An air cylinder turns a valve through a fork and a crank, and this pin is the hinge between them.

- Fork: plated steel, 20 mm over its legs, with an 11 mm gap and 8 mm holes.
- Crank: plated steel, 10 mm thick, with an 8 mm hole, in the gap.
- Force: 1,178 N across the pin, in both directions, many times a day. The crank turns 90 degrees about it.
- Free room beside the fork: 9 mm in front, 7 mm behind.
- It must not work loose, yet come out with hand tools.
- Indoors, little or no grease after the first year.
- 300 a year.

Strength is no trouble. Taken as a point load between leg centres 15.5 mm apart, 1,178 × 15.5 / 4 = 4.6 Nm bends the pin, and at 7.95 mm diameter that is 93 MPa. Wear decides: the crank turns on the pin with little grease. Aged 17-4PH is hard and needs no plating that would rub off. It is turned complete from bar.

The shank is 0.05 mm under the 8 mm holes, a free running fit. A head of 12 mm diameter and 2.5 mm thickness stops it in front.

Behind the fork a 6 mm groove, 0.75 mm wide, takes a standard snap-on clip. It starts 20.1 mm from the head, so the fork keeps 0.1 mm of play. The pin ends 4.1 mm behind the fork, inside the 7 mm of room, and its chamfer helps it through the three holes.

The model, in build123d:

```python
"""Clevis pin."""

from build123d import *

CLEVIS_W = 20
PIN_D = 8
PIN_END = 4


def turned(*points):
    with BuildPart() as body:
        with BuildSketch(Plane.XZ):
            Polygon(*points, align=None)
        revolve(axis=Axis.Z)
    return body.part


def clipped_end(d, z, groove, width):
    """Half section of a running pin's end, with a DIN 6799 groove at z."""
    r = (d - 0.05) / 2
    return [(r, z), (groove / 2, z), (groove / 2, z + width), (r, z + width), (r, z + PIN_END - 0.5), (r - 0.5, z + PIN_END), (0, z + PIN_END)]


end = clipped_end(PIN_D, CLEVIS_W + 0.1, 6, 0.75)

result = turned((0, -2.5), (6, -2.5), (6, 0), (end[0][0], 0), *end)
```
